A robot's hand swings on two arms, one each side of the wrist drive. Only this one is driven. Users see it and may touch it. Datum: swing axis at the face of the drive's flange; y outward, z toward the tool.

- Flange Ø28 with a Ø12 centre bore: six M2.5 threads on Ø20, every 60° from +z, starting 3 behind its face; Ø2.5 pins, 2 proud, at 30 and 150° toward +x.
- Hand's cup: side face at y = 0, 21 wide, z 31 to 43. It has M2.5 threads at x ±6, z 37, and Ø2 pins, 2.2 proud, at x ±8.3, z 33.2.
- Wrist drive: its face lies at y = -1. With the hand straight, a fixed lug on it fills x 3 to 14.5, z -23 to -16, up to y = 4.
- Torque: 14 N m at peak, all through this arm.
- Swing: ±90°.
- Dry laboratory air. One per robot, 1,000 robots a year.

Flange and cup lie in one plane, so a flat blade joins them: 4 mm of 6061-T6, with a round end of 15 mm radius on the flange and a leg 23 mm wide out to the cup's rim. Even if the full 14 N m reached the leg, it would see 14,000/(4 x 23²/6) = 40 MPa, or about 52 at its pin holes. As the hand swings, the round end passes the drive's lug with 1.3 mm to spare.

The 4 mm also suit the fastenings. Countersunk M2.5 heads lie flush, and the pins end in blind holes, so nothing but screw heads shows outside. A pilot 1.5 mm high centres the blade in the flange. The blade has 0.06 mm of play on its two pins at each end, so the screws' grip carries the torque first. Should it slip, that end turns by 0.4° at most before the pins hold.

Since people touch this piece, its outer edge is rounded to 1 mm, and a 25 mm blend leads from the round end into the leg. The outer face, with its rounded edge, is milled first. The piece is then turned over for the pilot.

CAD program (CadQuery, mm):

```python
"""Drive cheek. Here y = 0 is the middle of the wrist drive; the brief's datum, at the flange's face, lies at y = 23.5."""

import math
import cadquery as cq

CUP_RIM = 43
LEAD_IN = 0.3
SLIP = 0.04
PILOT_HEIGHT = 1.5
CLEARANCE = {2.5: 2.9}
DOWEL_PLAY = 0.06  # in the piece that slips over a pair of dowels
OUTPUT_DOWEL_ANGLES = (30, 150)
DRIVE_CHEEK, IDLER_CHEEK, CHEEK_OUTSIDE, CHEEK_ROUND = (15, 11.5), (13.5, 10.5), 27.5, 1  # round end's radius, half width
CUP_BACK = 31
CHEEK_SCREW_X = 6
CUP_SCREW_Z = 37

LENGTH = 45
NOSE = 1  # the output flange stands so far before the cap
OUTPUT_CIRCLE = 20
SCREW_M = 2.5
PILOT = 12
DRIVE_CHEEK_Y = LENGTH / 2 + NOSE


def polar(r, angle):
    return r * math.cos(math.radians(angle)), r * math.sin(math.radians(angle))


def keyhole(plane, r, half, length, blend, corner):
    """A round end about the origin, on a leg that runs to y = length."""
    waist = math.sqrt((r + blend) ** 2 - (half + blend) ** 2)
    x, y = (half + blend) * r / (r + blend), waist * r / (r + blend)
    return (
        plane.moveTo(corner - half, length)
        .lineTo(half - corner, length)
        .tangentArcPoint((half, length - corner), relative=False)
        .lineTo(half, waist)
        .tangentArcPoint((x, y), relative=False)
        .threePointArc((0, -r), (-x, y))
        .tangentArcPoint((-half, waist), relative=False)
        .lineTo(-half, length - corner)
        .tangentArcPoint((corner - half, length), relative=False)
        .close()
    )


def dowel_hole(x, z, d, out):
    """A reamed blind hole in the inside face, for a dowel that stands out by out."""
    r = (d + DOWEL_PLAY) / 2
    depth = out + 0.2 + 0.6
    point = r * math.tan(math.radians(20))
    return (
        cq.Workplane("XY")
        .polyline([(0, 0), (r, 0), (r, depth), (0, depth + point)])
        .close()
        .revolve(360, (0, 0), (0, 1))
        .translate((x, DRIVE_CHEEK_Y, z))
    )


r, half = DRIVE_CHEEK
cheek = (
    keyhole(cq.Workplane("XZ", origin=(0, CHEEK_OUTSIDE, 0)), r, half, CUP_RIM, 25, 3)
    .extrude(CHEEK_OUTSIDE - DRIVE_CHEEK_Y)
    .faces(">Y")
    .edges()
    .fillet(CHEEK_ROUND)
)

# The boss by which a link sits in a drive's output flange.
pilot = (
    cq.Workplane("XZ", origin=(0, DRIVE_CHEEK_Y, 0))
    .circle((PILOT - SLIP) / 2)
    .extrude(PILOT_HEIGHT)
    .faces("<Y")
    .edges()
    .chamfer(LEAD_IN)
)
cheek = cheek.union(pilot)

for angle in OUTPUT_DOWEL_ANGLES:
    z, x = polar(OUTPUT_CIRCLE / 2, angle)
    cheek = cheek.cut(dowel_hole(x, z, 2.5, 2))
for x in (2.2 - IDLER_CHEEK[1], IDLER_CHEEK[1] - 2.2):
    cheek = cheek.cut(dowel_hole(x, CUP_BACK + 2.2, 2, 2.2))

# Countersunk screws, from the outside: x runs up the cheek
outside = cq.Workplane("ZX", origin=(0, CHEEK_OUTSIDE, 0))
sink = round(2.24 * SCREW_M + 0.05, 1)  # a 90 degree countersink of this diameter
cheek = (
    cheek.copyWorkplane(outside)
    .polarArray(OUTPUT_CIRCLE / 2, 0, 360, 6)
    .cskHole(CLEARANCE[SCREW_M], sink, 90)
)
cheek = (
    cheek.copyWorkplane(outside)
    .pushPoints([(CUP_SCREW_Z, -CHEEK_SCREW_X), (CUP_SCREW_Z, CHEEK_SCREW_X)])
    .cskHole(CLEARANCE[SCREW_M], sink, 90)
)

result = cheek
```
